At each end of a sliding table's travel, something must hold the end plate of the axis cover and stop the table if its control fails. Take the middle of the end plate's inner face, at deck level, as datum. The plate has M5 screws 45 mm to each side and 8 mm up. The deck is 3 mm sheet with 4.5 mm holes 30 mm to each side and 6 mm inward. A polyurethane buffer with an M4 stud stands on the centre line, 6 mm up, and must start 12 mm inward; it passes on up to 1.2 kN. The cover's skirts leave 114 mm of width and its roof 24 mm of height. With two in each machine, 600 are needed a year.

The buffer's 1.2 kN pushes outward, 6 mm above the deck. The block tips about its outer lower edge, 6 mm from the deck screws, so the two M4 screws share 1.2 × 6 / 6 = 1.2 kN, about 70 MPa each. That is safe, and a plain solid block is enough.

I mill it from 6061 to 108 × 12 × 16 mm. The 12 mm depth puts the buffer's seat where it is asked for. The width takes the plate screws at 45 mm with 9 mm of metal outside their centres, and still clears the skirts by 3 mm a side.

The deck screws come from below into blind M4 threads 9 mm deep, so no heads lie in the table's way. The two M5 threads and the buffer's M4 thread go right through. The block is symmetrical, so one piece serves both ends.

The part in CadQuery (millimetres):

```python
"""Y end block. x and y start at the datum, with +y inward; z starts at the bench under the machine, so the deck's top is at z = 110.04."""

import cadquery as cq

SIDES = (-1, 1)
G18, G14 = 9.73, 13.16  # ISO 228 pipe threads G1/8 and G1/4, listed for the pitch table only; this block has none
PITCH = {3: 0.5, 4: 0.7, 5: 0.8, 6: 1, 8: 1.25, 10: 1.5, 20: 1.5, 24: 2, G18: 0.907, G14: 1.337}
GAUGE_11 = 3.04
LEDGE_Z = 107
DECK_TOP = LEDGE_Z + GAUGE_11
END_PLATE_SCREWS = [(s * 45, 118) for s in SIDES]
END_BLOCK_T, END_BLOCK_SCREW_X, Y_BUFFER_Z = 12, 30, 116


def drilled(body, spots, d, deep):
    return body.cut(spots.circle(d / 2).extrude(deep))


def tapped(body, spots, d, deep):
    """A blind thread, with the core hole three pitches deeper. A thread right through is drilled() at its major diameter."""
    body = drilled(body, spots, d, deep)
    return drilled(body, spots, round(d - PITCH[d], 1), deep + 3 * PITCH[d])


front = cq.Workplane("XZ")
bottom = cq.Workplane("XY", origin=(0, 0, DECK_TOP))

part = bottom.box(108, END_BLOCK_T, 16, centered=(True, False, False))
part = drilled(part, front.pushPoints(END_PLATE_SCREWS), 5, -END_BLOCK_T)
part = drilled(part, front.pushPoints([(0, Y_BUFFER_Z)]), 4, -END_BLOCK_T)
part = tapped(part, bottom.pushPoints([(s * END_BLOCK_SCREW_X, END_BLOCK_T / 2) for s in SIDES]), 4, 9)

result = part
```
